A robotic mower drives nose first on to its dock, and this socket receives the dock's tongue and holds the two charging contacts, 3 A at 20.5 V. Positions are from the middle of the opening in the mower's shell, whose face leans back 17 degrees; the opening is 36 mm high, 100 mm wide at the top and 83 mm at the foot. Two shell bosses with 3.3 mm pilot holes face down 18 mm above that middle, 12 mm to each side and 45 mm behind the face. The tongue is 74 mm wide, 8 mm high and 40 mm long, 7.5 mm above the middle, with a contact on each flank. Each mating contact is a bent leaf, 8 x 0.5 mm: a foot with a screw hole 12 mm from the bend, then 20 mm of leaf and a flared tip. The 5 mm lead needs a clamp. Rain blows in; 30,000 a year.

Live contacts in a knocked, rained-on nose ask for a tough plastic that holds its shape: PC-ABS, moulded as a box with a closed back.

The mouth follows the shell's opening with about 0.5 mm gap, and its edge is cut at the same lean, about 3 mm proud of the shell. Inside it is 38 mm deep at mid-height, and deeper at the foot, where the leaning lip meets the dock's arm first.

The leaves stand 8 mm above the middle, under the roof, where rain reaches them least. Each comes through a slot in the back wall, and its foot is screwed to a boss 8 mm behind. The slot's inner edge holds the leaf 0.2 mm sprung, so it does not rattle. At rest the leaves are 72 mm apart, and the 74 mm tongue spreads them by about 1 mm each.

That holds only for a centred tongue. The mouth alone leaves it 6 mm to each side, yet less than 1 mm off centre one leaf loses touch, and beyond about 2 mm the tongue's end butts on the other leaf's tip. So two sloping ribs on each side wall, ahead of the leaf's tip, lead the tongue in to 0.3 mm play a side. They are 2 mm thick at most, because a solid cheek would sink as it cools. The leaf's slot is 6.9 mm wide at the back, much wider than the leaf needs, so that a core from behind can reach through it and shape the ribs' rear ends.

Two lugs run back to the shell's bosses. Their screw slots are open to the rear, so no slide is needed. A third boss behind the wall takes the lead's clamp, which keeps pulls off the contacts.

CAD program (build123d, mm):

```python
"""Charging socket. Its back wall lies on z = 0 and its mouth opens toward +z.

+y is up, and the origin lies 40.5 mm behind the middle of the mouth's edge. PORT_Z, PORT_FACE_Y, PORT_BACK_Y and the
second value of PORT_SCREW are places in the mower: z up from the ground, y aft from the rear axle.
"""

import math
from build123d import *

BIG_PILOT = 3.3
BIG_CLEAR = 4.8
BIG_BOSS = 8.4
SMALL_PILOT = 2.3
SMALL_BOSS = 6
DRAFT = 1.5
PORT_Z, PORT_H, PORT_TOP_W, PORT_FOOT_W, PORT_R = 174.5, 35, 99, 82, 8
PORT_FACE_Y, PORT_RAKE, PORT_BACK_Y, PORT_T = -468.5, 17.4, -428, 2.6
PORT_SCREW, PORT_LUG_T = (12, -420), 3.2
CONTACT_T, CONTACT_W, CONTACT_X, CONTACT_SCREW_X, CONTACT_BOSS = 0.5, 8, 36, 24, 8
CONTACT_UP, CONTACT_PRELOAD = 8, 0.2  # under the socket's roof, out of the rain; the slot's edge holds each leaf sprung
P_CLIP_UP = 6
P_CLIP_BOSS = 11
SHUT_OFF = 3.5  # degrees, the lean of faces on which the mould's halves close
TONGUE_W, TONGUE_PLAY = 74, 0.3
RIB_T, RIB_PITCH, RIB_END = 2, 4.4, 19  # two ribs on each side wall centre the dock's tongue; they end ahead of the leaf's tip
SLOT_W = 6.9  # through the leaf's slot a core from behind reaches the ribs' ends


def unit(v):
    size = math.hypot(*v)
    return tuple(c / size for c in v)


def less(a, b):
    return tuple(p - q for p, q in zip(a, b))


def rounded(corners):
    """A flat face through corners (x, y, radius)."""
    edges, ends = [], []
    for k, (x, y, r) in enumerate(corners):
        p = Vector(x, y)
        a, b = ((Vector(*corners[(k + way) % len(corners)][:2]) - p).normalized() for way in (-1, 1))
        half = math.radians(a.get_angle(b)) / 2
        ends.append((p + a * (r / math.tan(half)), p + b * (r / math.tan(half))))
        if r:
            edges.append(Edge.make_three_point_arc(ends[-1][0], p + (a + b).normalized() * (r / math.sin(half) - r), ends[-1][1]))
    edges += [Edge.make_line(ends[k - 1][1], ends[k][0]) for k in range(len(ends))]
    face = Face(Wire(edges))
    return face if face.normal_at().Z > 0 else -face


def slope(degrees):
    return math.tan(math.radians(degrees))


def oblong(w, d, r, x=0, y=0):
    return [(x + a * w / 2, y + b * d / 2, r) for a, b in ((1, -1), (1, 1), (-1, 1), (-1, -1))]


def grown(corners, by):
    """A convex, anticlockwise outline moved outward."""
    out = []
    for k, (x, y, r) in enumerate(corners):
        (a, b), (c, d) = unit(less((x, y), corners[k - 1][:2])), unit(less(corners[(k + 1) % len(corners)][:2], (x, y)))
        reach = by / (1 + a * c + b * d)
        out.append((x + (b + d) * reach, y - (a + c) * reach, r and max(r + by, 0.5)))
    return out


def tapered(corners, z0, z1, draft=DRAFT):
    """The outline at z0, extruded to z1 and narrowing on the way."""
    face, height = rounded(corners), Vector(0, 0, abs(z1 - z0))
    solid = Solid.extrude_taper(face, height, draft) if draft else Solid.extrude(face, height)
    return Pos(0, 0, z0) * (solid if z1 > z0 else solid.mirror(Plane.XY))


def peg(d, z0, z1, at=(0, 0), draft=0.0):
    """A round boss or hole, d across at z0, that widens by its draft toward z1."""
    plane, height = Plane((*at[:2], z0), z_dir=(0, 0, z1 - z0)), abs(z1 - z0)
    return Solid.make_cone(d / 2, d / 2 + height * slope(draft), height, plane) if draft else Solid.make_cylinder(d / 2, height, plane)


def corner_edges(part, inside=True):
    """The edges at which a body has a sharp inside corner, or else an outside one."""
    seen, edges = {}, ShapeList()
    for face in part.faces():
        for edge in face.edges():
            normal = face.normal_at(edge @ 0.5)
            if edge in seen and normal.cross(seen[edge]).dot(edge % 0.5) * (-1 if inside else 1) > 0.5:
                edges.append(edge)
            seen[edge] = normal
    return edges


PORT_MOUTH = [(PORT_FOOT_W / 2, -PORT_H / 2, PORT_R), (PORT_TOP_W / 2, PORT_H / 2, PORT_R), (-PORT_TOP_W / 2, PORT_H / 2, PORT_R), (-PORT_FOOT_W / 2, -PORT_H / 2, PORT_R)]
PORT_SEAT_Z = PORT_Z + PORT_H / 2 + 0.6

deep, seat = PORT_BACK_Y - PORT_FACE_Y, PORT_SEAT_Z - PORT_Z
face = Plane((0, 0, deep), x_dir=(1, 0, 0), z_dir=(0, slope(PORT_RAKE), 1))
with BuildPart() as socket:
    add(tapered(grown(PORT_MOUTH, 0.6), 0, deep + 10, 0.7))
    add(tapered(grown(PORT_MOUTH, -PORT_T + 0.2), deep + 10, PORT_T, 1), mode=Mode.SUBTRACT)
    fillet(corner_edges(socket.part), PORT_T / 2)
    split(bisect_by=face, keep=Keep.BOTTOM)
    chamfer(socket.faces().sort_by(Axis(face.origin, face.z_dir))[-1].edges(), 0.7)
    for side in (1, -1):
        x, reach = side * PORT_SCREW[0], PORT_SCREW[1] - PORT_BACK_Y
        add(tapered(oblong(14, PORT_LUG_T, 0, x, seat - PORT_LUG_T / 2), 0, -reach - 5, 0.5))
        add(tapered(oblong(BIG_CLEAR + 0.3, 8, 0, x, seat - PORT_LUG_T / 2), -reach - 5, -reach + BIG_CLEAR / 2, 1), mode=Mode.SUBTRACT)
        add(peg(SMALL_BOSS + 0.6, -CONTACT_BOSS, 0, (side * CONTACT_SCREW_X, CONTACT_UP), 1))
        add(peg(SMALL_PILOT, -CONTACT_BOSS, 1.3, (side * CONTACT_SCREW_X, CONTACT_UP)), mode=Mode.SUBTRACT)
        # ribs that lead the tongue in, then the leaf's slot, which also frees the room behind them
        near, wall, lean = TONGUE_W / 2 + TONGUE_PLAY, PORT_TOP_W / 2 - 3.5, PORT_T * slope(SHUT_OFF)
        outline = [(side * u, v, 0) for u, v in ((near, 1), (near, RIB_END), (near + 0.1, RIB_END + 2), (wall, deep - 4.5), (wall, 1))]
        ramp = Rot(90, 0, 0) * tapered(outline, -20, 20, 0)
        add([ramp & tapered(oblong(30, RIB_T, 0, side * wall, CONTACT_UP + way * RIB_PITCH / 2), 1, deep, 0.5) for way in (-1, 1)])
        middle = CONTACT_X - CONTACT_T / 2 + CONTACT_PRELOAD - lean + SLOT_W / 2
        add(tapered(oblong(SLOT_W, CONTACT_W + 0.6 + 2 * lean, 0, side * middle, CONTACT_UP), 0, RIB_END, SHUT_OFF), mode=Mode.SUBTRACT)
    add(peg(BIG_BOSS, -P_CLIP_BOSS, 0, (0, P_CLIP_UP), 0.6))
    add(peg(BIG_PILOT, -P_CLIP_BOSS, 0.5, (0, P_CLIP_UP)), mode=Mode.SUBTRACT)

result = socket.part
```
